On a farming robot, a navigation sensor has to stand at least 35 mm above the top face of a frame rail, clear of the leads that run along the frame. The rail is 20 mm wide slotted aluminium profile, slot 6. The sensor weighs 45 g and has a 40 × 44 mm base, 3 mm thick, with one central hole for an M5 screw. Design the piece between the two, which must let the sensor be turned to face forward before it is tightened. One is needed a year, for dry outdoor use.

The load is half a newton, so this is a question of what is at hand. A 40 mm offcut of the rail's own 20 × 20 mm profile gives 5 mm more than the height asked for. It stands flush on the rail, and a corner bracket in its side slot holds it there.

The profile's core hole is 4.2 mm, which is the right drill size for M5, so I only tap it, 12 mm deep. An M5 × 12 screw through the 3 mm base reaches 9 mm into that thread. Being central, it lets the sensor turn until it is tightened. Both ends are tapped, so the piece can stand either way up. Sawing and tapping are all it needs.

CAD program (CadQuery, mm):

```python
"""Mast."""

import cadquery as cq

BAR = 20
SLOT, LIP, CAVITY, CAVITY_WALL, SLOT_DEPTH, CORE_HOLE, BAR_R = 6.2, 1.8, 11, 3.4, 6.1, 4.2, 1.5
CORE_TAP = 12
MAST = 40


def profile_outline():
    """The corners of the slotted section, anticlockwise, as (x, y)."""
    face, floor = BAR / 2, CAVITY / 2 - (SLOT_DEPTH - CAVITY_WALL)
    half = [(face, SLOT / 2), (face - LIP, SLOT / 2), (face - LIP, CAVITY / 2), (face - CAVITY_WALL, CAVITY / 2), (face - SLOT_DEPTH, floor)]
    side, outline = [(x, -y) for x, y in half] + half[::-1] + [(face, face)], []
    for _ in range(4):
        outline += side
        side = [(-y, x) for x, y in side]
    return outline


length = MAST
tapped = True

bar = (
    cq.Workplane("XY")
    .polyline(profile_outline())
    .close()
    .extrude(length)
    .edges("|Z and (<X or >X) and (<Y or >Y)")
    .fillet(BAR_R)
    .cut(cq.Workplane("XY").circle(CORE_HOLE / 2).extrude(length))
)
if tapped:
    taps = cq.Workplane("XY").pushPoints([(0, 0, 0), (0, 0, length)]).cylinder(2 * CORE_TAP, 2.5)
    bar = bar.cut(taps)

result = bar
```
